- Cuts grass under the spinning disc of a robotic mower. Three per mower, so 60,000 a year, plus spares.
- Datum: the pivot, 85 mm from the spindle.
- The pivot is a screw shoulder, 6 mm across and 1.2 long, between the disc's underside and a 10 mm head.
- The tip's corners must run on 110 mm radius from the spindle.
- 2,500 rpm, in either direction. The blade swings out by itself and must fold back freely when it meets a stone.
- Wet grass, sand, and months outdoors.
- The owner replaces it, so it has to be cheap.

As a wearing part made by the ten thousand, the blade is stamped from 0.6 mm strip. Stainless 420 can be hardened to about 50 HRC and resists rust in wet grass.

It is 18 wide and reaches 24.6 beyond the pivot, which puts the corners of its tip on 110 radius. The 6.3 hole and the 0.6 of free height on the shoulder let it swing and fold back.

At 2,500 rpm its 2.4 g pull with 0.0024 x 0.094 x 262² = 15 N. Beside the hole about 6 mm² remain, so the stress is under 3 MPa. Wear and stones decide the blade, not this pull.

Both long edges are ground to 20 degrees, so it cuts in either direction and has a second edge when the first is blunt. The bevels rise from the lower face, which puts the edge at the bottom. The heel tapers to 8 wide.

The model, in CadQuery:

```python
"""Blade."""

import math
import cadquery as cq

CUT_R = 110
BLADE_R, BLADE_WIDE, BLADE_HEEL, BLADE_T, BLADE_HOLE = 85, 18, 10.5, 0.6, 6.3
BLADE_TIP = round(math.sqrt(CUT_R ** 2 - BLADE_WIDE ** 2 / 4) - BLADE_R, 1)
SIDES = (1, -1)


def across(profile, x0, x1):
    """A side profile (y, z) drawn along x."""
    return cq.Workplane("YZ", origin=(x0, 0, 0)).polyline(profile).close().extrude(x1 - x0)


BLADE_BEVEL = 20
BLADE_PLAN = [(-BLADE_HEEL, -4), (-2, -BLADE_WIDE / 2), (BLADE_TIP, -BLADE_WIDE / 2), (BLADE_TIP, BLADE_WIDE / 2), (-2, BLADE_WIDE / 2), (-BLADE_HEEL, 4)]

run = BLADE_T / math.tan(math.radians(BLADE_BEVEL))
blade = (
    cq.Workplane("XY")
    .polyline(BLADE_PLAN).close()
    .moveTo(0, 0).circle(BLADE_HOLE / 2)
    .extrude(BLADE_T)
)
for side in SIDES:
    blade = blade.cut(across([(side * BLADE_WIDE / 2, 0), (side * (BLADE_WIDE / 2 - 2 * run), 2 * BLADE_T), (side * BLADE_WIDE / 2, 2 * BLADE_T)], -12, 30))

result = blade
```
